The printed tail of our window robot has an opening in its underside, 104 × 46 with corners of 5, through which the propeller's speed controller goes in. Design what closes the opening and carries the controller.

From the opening's centre: bosses for 2.9 tapping screws are at (±59, ±16), flush with the underside. The controller is a sealed aluminium case, 76 × 34 × 12 and 55 g, with M3 threads in its base at (±30, 0). It switches up to 40 A and gets warm. The underside faces the glass, 80 mm away, in spray. The piece must come off for service with a screwdriver. Sixty are needed a year.

Carrying 55 g and keeping spray out asks for very little metal. A flat sheet of 5052, 1 mm thick, is enough. It resists water without a coating, and its edges are tumbled smooth after the laser.

The sheet is 130 × 52 with corners of 6. It overlaps the opening by 13 at each end, where the four 3.2 holes lie over the bosses, and by 3 along the sides.

The controller stands directly on the sheet, held from outside by two M3 screws through 3.4 holes. Metal rather than plastic lets some of its heat pass into the moving air under the tail.

With four screws out, plate and controller come away together and the leads can be reached. There are no bends or inserts, so a revised hole pattern for another controller is only a new cutting file.

CAD program (CadQuery, mm):

```python
"""Bay plate."""

import cadquery as cq

CLEAR = {2.5: 2.9, 3: 3.4, 4: 4.5, 5: 5.5, 6: 6.6}


def both(*points):
    """The points, and their mirror images in the middle plane."""
    return [*points, *((-p[0], *p[1:]) for p in points[::-1])]


BAY = (104, 46)
BAY_HOLES = both((59, 16), (59, -16))
SPEED_CONTROLLER_HOLES = [(-30, 0), (30, 0)]

BAY_T = 1

plate = (
    cq.Workplane("XY")
    .box(BAY[0] + 26, BAY[1] + 6, BAY_T, centered=(True, True, False))
    .edges("|Z")
    .fillet(6)
    .faces(">Z")
    .workplane(origin=(0, 0, 0))
    .pushPoints(BAY_HOLES)
    .hole(3.2)
    .faces(">Z")
    .workplane(origin=(0, 0, 0))
    .pushPoints(SPEED_CONTROLLER_HOLES)
    .hole(CLEAR[3])
)

result = plate
```
